In a small toy gearbox, this part takes the drive from a motor pinion and hands it on at a quarter of the speed. It turns on a fixed steel pin of 1.0 mm. Heights are from the boss on which it rests.

- A facing boss at 2.95 mm limits its end play.
- Input: a nylon pinion with 9 teeth, module 0.25, shift +0.4, from 0.05 to 1.85 mm. Its axis is 5.605 mm away.
- Output: a nylon gear with 36 teeth, module 0.3, shift −0.4, from 1.6 to 2.8 mm. Its axis is 6.71 mm away, 122° round from the input. It overlaps this part and must not rub on it.
- Both stages are 4:1, with a 20° pressure angle.
- The motor stalls at 0.21 mN·m. This part turns at up to 6,250 rpm.
- Damp air may swell the nylon.
- Quantity: 400,000 a year, two per toy.

Two 4:1 meshes fix the teeth: 36 of module 0.25 for the input and 9 of module 0.3 for the output. Moulding them as one piece keeps them in line and needs no joint. Acetal suits a plain bore on steel, runs well against both nylon mates and hardly swells.

The large gear is 1.2 mm thick, which leaves at least 0.2 mm to the overlapping output gear. The small one carries on to 2.8 mm, so the part has 0.15 mm of end play. The bore is 1.04 mm. More play would let the tooth force push the meshes apart.

At stall the small teeth carry at most 0.21 × 4 / 1.35 = 0.62 N. Over 1.2 mm of shared face, with a form factor of 0.25, that is about 7 MPa. Their outward shift of 0.4 module leaves 0.54 mm between root and bore. The large gear's teeth are thinned by 0.06 mm for backlash.

The model, in CadQuery:

```python
"""Cluster gear."""

import math
import cadquery as cq

LEAD_IN = 0.3
PINION_TEETH, GEAR_TEETH = 9, 36
FAST_MODULE, SLOW_MODULE = 0.25, 0.3
PRESSURE_ANGLE, SHIFT, DEDENDUM = 20, 0.4, 1.35
BACKLASH = {FAST_MODULE: 0.06, SLOW_MODULE: 0.09}  # damp air swells the nylon wheel, which takes 0.03 of its share
GEAR_PLAY = 0.04  # in the cluster gear's bore
FACE = 1.2
CLUSTER_L = 2.8
PIN_D = 1


def polar(radius, degrees):
    return radius * math.cos(math.radians(degrees)), radius * math.sin(math.radians(degrees))


def led_hole(d, depth, lead_in=LEAD_IN):
    """A bore up from the origin, with a lead-in at its mouth."""
    return (
        cq.Workplane("XZ")
        .polyline([(0, 0), (0, depth), (d / 2, depth), (d / 2, lead_in), (d / 2 + lead_in / 2, 0)])
        .close()
        .revolve(360, (0, 0, 0), (0, 1, 0))
    )


def spur_outline(module, teeth, z=0):
    """Involute teeth, one of them on +X. Pinions are shifted out, wheels in and thinned by the backlash."""
    small = teeth == PINION_TEETH
    shift, angle = SHIFT if small else -SHIFT, math.radians(PRESSURE_ANGLE)
    pitch = module * teeth / 2
    base, root = pitch * math.cos(angle), pitch + module * (shift - DEDENDUM)
    tip = pitch + module * (shift + (0.9 if small else 1))
    thick = module * (math.pi / 2 + 2 * shift * math.tan(angle)) - (0 if small else BACKLASH[module])

    def half_angle(r):
        roll = math.acos(base / max(r, base))
        return math.degrees(thick / (2 * pitch) + math.tan(angle) - angle - math.tan(roll) + roll)

    foot, middle = max(base, root), (max(base, root) + tip) / 2
    step = 360 / teeth
    outline = cq.Workplane("XY", origin=(0, 0, z)).moveTo(*polar(foot, -half_angle(foot)))
    for k in range(teeth):
        turn = k * step
        outline = (
            outline
            .threePointArc(polar(middle, turn - half_angle(middle)), polar(tip, turn - half_angle(tip)))
            .lineTo(*polar(tip, turn + half_angle(tip)))
            .threePointArc(polar(middle, turn + half_angle(middle)), polar(foot, turn + half_angle(foot)))
            .threePointArc(
                polar(min(root, foot - module / 10), turn + step / 2),
                polar(foot, turn + step - half_angle(foot)),
            )
        )
    return outline.close()


cluster = (
    spur_outline(FAST_MODULE, GEAR_TEETH).extrude(FACE)
    .union(spur_outline(SLOW_MODULE, PINION_TEETH, FACE).extrude(CLUSTER_L - FACE))
    .cut(led_hole(PIN_D + GEAR_PLAY, CLUSTER_L))
)

result = cluster
```
